Please design the head of a cordless bone saw. It carries the upright blade spindle and joins it to the nose. The datum is where the spindle's axis crosses the horizontal drive axis; x runs rearwards.

- Spindle bearings: 10 x 19 x 5 mm at heights +6 to +11, and 8 x 22 x 7 mm at -13 to -6. Both go in from below, then an M24 x 1 seal ring, flush at -17.5.
- Spindle above the upper bearing: 12.5 mm, sealed by a 12.5 x 1.5 O-ring. Its flange starts at +17.8.
- Fork on the spindle: 19.6 mm wide, 12 high at the hub, reaching x = 32 and swinging 2.7 degrees each way. It enters from the rear.
- Nose: 29 mm register at x = 24.3 to 26.8, then M28 x 1 to 32.8. A ring 31.5 mm across ends at x = 21.1.

A jam puts 213 N sideways on the blade, 90 mm ahead of the spindle. The outside is washed and steamed at 134 °C; the inside holds grease. We need 2,000 a year.

The two bearings must share one axis, so the spindle's bores step down from the underside and both seats are cut in one set-up. The lower bearing stops on a ledge at -6. The upper seat is 19.02 mm, which leaves 0.02 for retaining compound, so the ring isn't pressed.

I mill the head from 6061-T6 and turn its neck and spigot. It is 32.2 mm wide and 35 high, with a round front. A cone blends these flats into the 31.5 mm neck.

The fork passes through a window 23 x 12.5 mm and swings in a 24 mm bore. That bore leaves the thinnest wall, 1.3 mm under the spigot's O-ring groove. The jam bends it with at most 213 N x 115.5 mm = 24.6 N m, which gives up to about 39.5 MPa.

The top bore is 12.8 mm, and its O-ring groove is 15.1 across. The 1.5 mm cord is squeezed to 1.3, or 13%, because it rubs on a moving spindle.

The model, in OpenSCAD:

```openscad
// Head. x runs rearwards and z up the spindle; the origin is on the drive axis, 55.8 mm behind the spindle's axis.

$fn = 96;
EPS = 0.01;

FIT = 0.05;
FINE = 1;
GLAND = 2.4;
GLAND_W = 2;
NOSE_L = 32.5;
NECK_D = 31.5;
RING_L = 2.2;
HEAD_U = -NOSE_L - RING_L;
SPINDLE_U = -55.8;
HEAD_W = 32.2;
HEAD_H = 35;
HEAD_CONE = 18.5;
HEAD_FRONT = SPINDLE_U - HEAD_W / 2;
HEAD_CONE_U = -60;
HEAD_SEAT = 29;  // M28 x 1
HEAD_M = 28;
HEAD_THREAD_U = -29.3;
HEAD_END = -23.3;
FORK_ROOM = 24;
FORK_ROOM_U = -43;
WINDOW = [23, 12.5];
SHAFT_BEARING = [8, 22, 7];
UPPER_BEARING = [10, 19, 5];
BOND = 0.02;  // play of a bearing ring that is set in retaining compound
UPPER_SEAT = UPPER_BEARING[1] + BOND;
BEARING_W = 6;
UPPER_W = BEARING_W + UPPER_BEARING[2];
SEAL_M = 24;
SEAL_TAP = 4.3;
RELIEF_D = [16, 18.5];
LAND_D = 12.5;
SEAL_PLAY = 0.3;
ROD_GLAND = 2.6;
UPPER_GLAND_W = 14;
HEAD_CONE_D = NECK_D + 2 * (HEAD_U - HEAD_CONE_U) * tan(HEAD_CONE);
HEAD_SHAPE = [
    [HEAD_CONE_D, HEAD_FRONT - EPS],
    [HEAD_CONE_D, HEAD_CONE_U],
    [NECK_D, HEAD_U],
    [HEAD_SEAT - FIT, HEAD_U],
    [HEAD_SEAT - FIT, HEAD_THREAD_U],
    [HEAD_M, HEAD_THREAD_U],
    [HEAD_M, HEAD_END - 0.7],
    [HEAD_M - 2 * 0.7, HEAD_END]
];
HEAD_STEPS = [  // [d, depth] from below
    [SEAL_M, SEAL_TAP],
    [SEAL_M - FINE, SEAL_TAP + 1.6],
    [SHAFT_BEARING[1], HEAD_H / 2 - BEARING_W],
    [UPPER_BEARING[1] + 0.5, HEAD_H / 2 + BEARING_W],
    [UPPER_SEAT, HEAD_H / 2 + UPPER_W + 0.2],
    [RELIEF_D[0], HEAD_H / 2 + UPPER_W + 0.7],
    [LAND_D + SEAL_PLAY, HEAD_H + EPS]
];

// turned blank, with the bore for the fork and the seal groove
module turned() {
    outline = concat(
        [[0, HEAD_FRONT - EPS]],
        [for (p = HEAD_SHAPE) [p[0] / 2, p[1]]],
        [[0, HEAD_END]]
    );
    rotate([0, 90, 0])
        rotate_extrude()
            difference() {
                polygon(outline);
                // bore
                translate([-EPS, FORK_ROOM_U])
                    square([FORK_ROOM / 2 + EPS, HEAD_END - FORK_ROOM_U + EPS]);
                // groove
                translate([(HEAD_SEAT - GLAND) / 2, HEAD_THREAD_U - GLAND_W])
                    square([GLAND, GLAND_W]);
            }
}

// flat sides and round front
module envelope() {
    linear_extrude(HEAD_H, center = true)
        hull()
            for (x = [SPINDLE_U, 0])
                translate([x, 0])
                    circle(d = HEAD_W);
}

// stepped spindle hole and the upper gland
module spindle_hole() {
    translate([SPINDLE_U, 0, 0]) {
        for (s = HEAD_STEPS)
            translate([0, 0, -HEAD_H / 2 - EPS])
                cylinder(d = s[0], h = s[1] + EPS);
        translate([0, 0, UPPER_GLAND_W])
            cylinder(d = LAND_D + ROD_GLAND, h = GLAND_W);
    }
}

// window for the fork
module window() {
    translate([SPINDLE_U, 0, 0])
        rotate([90, 0, 90])
            linear_extrude(FORK_ROOM_U - SPINDLE_U + EPS)
                hull()
                    for (side = [-1, 1])
                        translate([side * (WINDOW[0] - WINDOW[1]) / 2, 0])
                            circle(d = WINDOW[1]);
}

module head() {
    difference() {
        intersection() {
            turned();
            envelope();
        }
        spindle_hole();
        window();
    }
}

head();
```
